Two battery packs ride on this deck, under a drone's hub. The origin is its centre, y along the aircraft.

Each pack weighs 7 kg, has a base 220 by 140 with the long side across, and lies between y 39 and 187, ahead or behind. At full thrust without a payload, the pair presses down with 525 N. Packs must lie flat and be tied both ways with 20 mm straps.

Below are cross-tube saddles, with M3 bolts at x 0 and ±155, y ±95.5 and ±124.5. M3 spacers stand at x ±182 and ±58, y ±203, and at ±68, ±140. On top, fence posts take M3 screws at x ±90, y ±203.8; the fences' inner faces are at y ±196. End stops have M3 holes at x ±147, y ±162 and ±188.

Live leads lie close by, and it gets wet. One goes in each of 100 aircraft a year.

Each pack straddles a row of saddles at y ±110, so its weight goes almost straight down and the deck hardly spans. A 3 mm sheet is enough. Phenolic laminate is light, stands the wet and insulates if a lead chafes. It is routed to 376 by 420, which takes in the outermost spacers and posts.

The 24 holes for saddle bolts and spacers are countersunk to 6.72, so no screw head lifts a pack.

Straps need slots. Four, 26 by 5, at x ±116, y ±168, take the straps along the packs' length. For the straps across, one slot per pack lies at y ±190, between pack and fence. Tightening draws the pack to the middle between its two slots, at least 9 mm short of the fence, which only catches a pack that slips. The strap's other end uses the field of 48 slots, 30 by 8: one lies exactly opposite, at y ±36. The rest of the field removes about 7% of the sheet's weight.

The part in build123d (millimetres):

```python
"""Upper deck."""

from build123d import *

CLEAR = {2.5: 2.9, 3: 3.4, 4: 4.5, 5: 5.5, 6: 6.6}
SHEET = 3
LEG_Y = 110
DECK = (376, 420)
SPACERS = [(sx * x, sy * y) for x, y in ((182, 203), (58, 203), (68, 140)) for sx in (-1, 1) for sy in (-1, 1)]
SADDLES = [(x, y) for x in (-155, 0, 155) for y in (-LEG_Y, LEG_Y)]
SADDLE_PITCH = 29
FENCE_Y = 199
POST_X = 90
POST_BAR = 9.525
STOP_X = 131
STOP_Y = 175
STOP_SCREWS = [(16, -13), (16, 13)]
STRAP_X = 116
STRAP_Y = 168
STRAP_W = 20
CROSS_STRAP_X = 21
CROSS_STRAP_Y = (36, 190)


def above(points, z):
    return [Pos(x, y, z) for x, y in points]


def each(frames, *places):
    return [f * p for f in frames for p in places]


SIDES = [Rot(0, 0, 0), Rot(0, 0, 180)]


def plan(frames, points):
    return [tuple(p.position)[:2] for p in each(frames, *above(points, 0))]


SADDLE_BOLTS = [(x, y + s * SADDLE_PITCH / 2) for x, y in SADDLES for s in (-1, 1)]
POSTS = [(x, s * (FENCE_Y + POST_BAR / 2)) for s in (-1, 1) for x in (-POST_X, POST_X)]
SUNK_D = 6.72  # head of ISO 10642 M3
STOPS = each(SIDES, Pos(STOP_X, -STOP_Y), Pos(STOP_X, STOP_Y))

with BuildPart() as p:
    with BuildSketch():
        RectangleRounded(*DECK, 6)
        with Locations(*SPACERS, *SADDLE_BOLTS, *POSTS, *plan(STOPS, STOP_SCREWS)):
            Circle(CLEAR[3] / 2, mode=Mode.SUBTRACT)
        with GridLocations(2 * STRAP_X, 2 * STRAP_Y, 2, 2):
            SlotOverall(STRAP_W + 6, 5, rotation=90, mode=Mode.SUBTRACT)
        with Locations(*plan(SIDES, [(CROSS_STRAP_X, CROSS_STRAP_Y[1])])):
            SlotOverall(STRAP_W + 6, 5, mode=Mode.SUBTRACT)
        with GridLocations(42, 24, 6, 8):
            SlotOverall(30, 8, mode=Mode.SUBTRACT)
    extrude(amount=SHEET)
    with Locations(*above(SADDLE_BOLTS + SPACERS, SHEET)):  # the packs lie flat over these
        CounterSinkHole(CLEAR[3] / 2, SUNK_D / 2, SHEET, 90)

result = p.part
```
